A radial fuel line stands on a flat panel, and this foot joins the two. With the panel's outer face as datum, the panel is 5 mm thick and has a 28 mm centre hole and four 4.5 mm screw holes on a 19 mm radius. The line's laminate jacket, 31.6 mm outside here, ends at +14 mm and is bored 27.6 mm for 17 mm. An insulated cold pipe, 23 mm across, passes through the middle. Four 5 mm conduits end at +9 mm on a 20 mm radius, 45° from the screws. Two bring sensor leads down through the panel; the other two must release leaked hydrogen sideways, outside the panel. A seating tank presses the line down with about 280 N; trapped fuel at 16 bar pushes it outward with about 430 N. The foot is at room temperature. Sixteen a year.

Stainless steel 316 is turned, fluted and drilled on a stub, which is then faced off to leave the locating boss. The outside is copper plated.

The boss centres the foot in the panel, and a 16 mm nose of 27.4 mm is bonded into the jacket with 0.1 mm of glue all round. The jacket's end stands on the shoulder, so the 280 N bypasses the bond; the 430 N puts only 0.3 MPa on it. The 24 mm bore clears the insulated pipe by 0.5 mm.

The body widens from 46 to 54 mm toward the panel. Its four M4 threads are 8.5 mm deep and blind.

Each conduit sits in a 5.1 mm seat, 5 mm deep. Only 0.45 mm of metal is left outside it at the top, so the 20 flutes are set with a rib over every seat. Two slots, 3 mm wide and 1.5 mm deep, lead the drains out under the foot.

The model, in FreeCAD:

```python
"""Line root."""

from math import cos, dist, radians, sin

import FreeCAD as App
import Part
from FreeCAD import Vector

BOND = 0.2
FLUTE_D = 4
ROOT_D, ROOT_TOP_D, ROOT_H = 54, 46, 14
LINE_FLUTES, LINE_FLUTE_DEPTH = 20, 0.8
ROOT_FLUTE_START = 0  # a rib stands over each conduit's seat
ROOT_BOSS_D, ROOT_BOSS, ROOT_BORE = 28, 4.5, 24
ROOT_NOSE, ROOT_SCREW_R, ROOT_THREAD = 16, 19, 8.5
DRAIN_W, DRAIN_H = 3, 1.5  # each drain's mouth under the root
JACKET_SEAT_D = 27.6
SLIP = 0.1  # play of a conduit in its seat
NOSE_D = JACKET_SEAT_D - BOND
CONDUIT_R = 20
CONDUIT_D = 5
CONDUIT_FOOT = 5
CONDUIT_XY = CONDUIT_R * sin(radians(45))
LEAD_WAYS = [(CONDUIT_XY, CONDUIT_XY), (CONDUIT_XY, -CONDUIT_XY)]  # for the sensors' leads
DRAIN_WAYS = [(-x, y) for x, y in LEAD_WAYS]
DRAIN_ANGLES = (135, 225)
WAY_HOLE = 4.1
PITCH = {3: 0.5, 4: 0.7, 5: 0.8, 6: 1, 16: 2}
CORE = {3: 2.5, 4: 3.3, 5: 4.2, 6: 5, 16: 14}
FIT = 0.05  # play of a pilot
ROOT = ([(ROOT_BOSS_D - FIT, -ROOT_BOSS, 0.5), (ROOT_BOSS_D - FIT, 0), (ROOT_D, 0), (ROOT_TOP_D, ROOT_H), (NOSE_D, ROOT_H), (NOSE_D, ROOT_H + ROOT_NOSE, 0.5)],
        [(ROOT_BORE, -ROOT_BOSS), (ROOT_BORE, ROOT_H + ROOT_NOSE)])
ORIGIN, X_AXIS, Z_AXIS = Vector(0, 0, 0), Vector(1, 0, 0), Vector(0, 0, 1)


def chamfered(profile):
    """Outside and inside as (radius, z), with their chamfers cut."""
    outside, inside = profile
    loop = [((d / 2, z), edge) for d, z, *edge in outside + inside[::-1]]
    corners = []
    for k, (at, edge) in enumerate(loop):
        beside = (loop[k - 1][0], loop[(k + 1) % len(loop)][0])
        corners.append([tuple(a + (b - a) * edge[0] / dist(at, to) for a, b in zip(at, to)) for to in beside] if edge else [at])
    return sum(corners[:len(outside)], []), sum(corners[len(outside):], [])[::-1]


def turned(outline):
    """The solid of revolution of a closed outline of (radius, z)."""
    points = [Vector(r, 0, z) for r, z in outline]
    return Part.Face(Part.makePolygon(points + points[:1])).revolve(ORIGIN, Z_AXIS, 360)


def polar(radius, angle):
    return radius * cos(radians(angle)), radius * sin(radians(angle))


def ring_of(radius, count, start=0):
    return [polar(radius, start + 360 * k / count) for k in range(count)]


def drilled_depth(size, thread):
    return thread + 3 * PITCH[size]


def blind_thread(size, thread):
    """A tapped hole from z = 0 down, with its deeper core hole."""
    core, depth = CORE[size] / 2, drilled_depth(size, thread)
    return turned([(0, 0), (size / 2, 0), (size / 2, -thread), (core, -thread), (core, -depth), (0, -depth - 0.6 * core)])


def cone_flute(low, high, ball, depths, beyond):
    """The middle line (radius, z) of a flute in the cone from low to high, with its depth at both, drawn on past each end."""
    length = dist(low, high)
    along = [(b - a) / length for a, b in zip(low, high)]
    return [(r + along[1] * (ball / 2 - depth) + along[0] * more, z - along[0] * (ball / 2 - depth) + along[1] * more)
            for (r, z), depth, more in zip((low, high), depths, (-beyond[0], beyond[1]))]


def flute(line, ball):
    start, end = (Vector(r, 0, z) for r, z in line)
    return Part.makeCylinder(ball / 2, (end - start).Length, start, end - start)


ROOT_FLUTE = cone_flute((ROOT_D / 2, 0), (ROOT_TOP_D / 2, ROOT_H), FLUTE_D, (LINE_FLUTE_DEPTH, LINE_FLUTE_DEPTH), (1.5, 1.5))
ROOT_SCREWS = ring_of(ROOT_SCREW_R, 4)

outside, inside = chamfered(ROOT)
root = turned(outside + inside[::-1])

groove = flute(ROOT_FLUTE, FLUTE_D)
root = root.cut([groove.rotated(ORIGIN, Z_AXIS, ROOT_FLUTE_START + 360 * k / LINE_FLUTES) for k in range(LINE_FLUTES)])

for x, y in LEAD_WAYS + DRAIN_WAYS:
    root = root.cut(Part.makeCylinder(WAY_HOLE / 2, ROOT_H, Vector(x, y, 0)))
    root = root.cut(Part.makeCylinder((CONDUIT_D + SLIP) / 2, CONDUIT_FOOT, Vector(x, y, ROOT_H - CONDUIT_FOOT)))

screw_hole = blind_thread(4, ROOT_THREAD).rotated(ORIGIN, X_AXIS, 180)
root = root.cut([screw_hole.translated(Vector(x, y, 0)) for x, y in ROOT_SCREWS])

# the drains' mouths
mouth = Part.makeBox(ROOT_D - 2 * CONDUIT_R, DRAIN_W, DRAIN_H, Vector(CONDUIT_R, -DRAIN_W / 2, 0))
root = root.cut([mouth.rotated(ORIGIN, Z_AXIS, angle) for angle in DRAIN_ANGLES])

result = root.removeSplitter()
Part.show(result)
```
